- Upright of a stand that holds an overhead camera above a small conveyor.
- It stands on a horizontal rail, 40 mm square. An M8 screw comes up through the rail on the post's axis, 14 mm into the post.
- On top lies a boom, also 40 mm square, held by an M8 screw that comes down 14 mm on the axis. It reaches 280 mm to one side.
- Two corner brackets brace the foot from opposite sides, each with an M6 screw 20 mm above the post's lower end.
- The belt lies 66 mm above the post's lower end. The boom must clear it by 600 mm or more.
- The post's foot is 875 mm above the floor, and the whole must pass a 2,000 mm doorway.
- Camera of 1 kg at the boom's tip. Trainees will want to clip on cables and lamps.
- 40 a year.

Clip-on equipment at any height asks for a slotted section, so the post is 40 × 40 mm extruded profile with 8 mm slots. It matches the rail and the boom face to face. The corner brackets' M6 screws go into nuts in the slots, so the sides need no drilling.

At 806 mm long it puts the boom 740 mm above the belt and the top of the stand at 1,721 mm.

The camera's moment is 9.81 × 0.28 = 2.7 N m. With a second moment of about 118,000 mm⁴, the post's top leans 2,750 × 806² / (2 × 70,000 × 118,000) = 0.11 mm. A heavier section would gain nothing useful.

The profile's 6.8 mm core is already the right size for M8. Both ends are tapped 20 mm deep, which leaves 6 mm beyond each screw. Two saw cuts and two threads make the part, from stock that comes anodised.

The model, in build123d:

```python
"""Camera post."""

from functools import cache
from build123d import *

CUT = Mode.SUBTRACT
CLEAR = {3: 3.4, 4: 4.5, 5: 5.5, 6: 6.6, 8: 9, 10: 11}
PROFILE = 40
SLOTS = {40: (4.3, 20, 12.3, 26), 30: (2.2, 16, 9, 20.5)}  # slot 8: lip, room's width, depth; a sunk screw's seat
SLOT_W, CORE_D, CORE_THREAD = 8.2, 6.8, 20
MAST_L = 806


def profile_section(size):
    lip_t, room, depth, _ = SLOTS[size]
    half, wide = size / 2, size / 2 - depth + room / 2 - SLOT_W / 2
    with BuildSketch() as section:
        RectangleRounded(size, size, 2)
        Circle(CORE_D / 2, mode=CUT)
        side = [(half + 1, SLOT_W / 2), (half - lip_t, SLOT_W / 2), (half - lip_t, room / 2), (wide, room / 2), (half - depth, SLOT_W / 2)]
        with PolarLocations(0, 4):
            Polygon(*side, *[(x, -y) for x, y in reversed(side)], align=None, mode=CUT)
        with GridLocations(0.76 * size, 0.76 * size, 2, 2):
            Circle(size / 4 - 6 if size < 40 else 3, mode=CUT)
    return section.sketch


@cache
def make_profile(size, length, tapped=(), sunk=(), screw=6, under=()):
    """Slotted profile along z, with M8 threads in the ends listed, sunk holes across it from +y, and for M8 from -y."""
    with BuildPart() as profile:
        extrude(profile_section(size), amount=length)
        for z in tapped:
            with Locations((0, 0, z)):
                Cylinder(8 / 2, 2 * CORE_THREAD, mode=CUT)
        for side, d, z in [(1, screw, z) for z in sunk] + [(-1, 8, z) for z in under]:
            with Locations(Pos(0, side * size / 2, z) * Rot(-90 * side, 0, 0)):
                CounterBoreHole(CLEAR[d] / 2, 0.75 * d + 1, size - SLOTS[size][3])
    return profile.part


result = make_profile(PROFILE, MAST_L, (0, MAST_L))
```
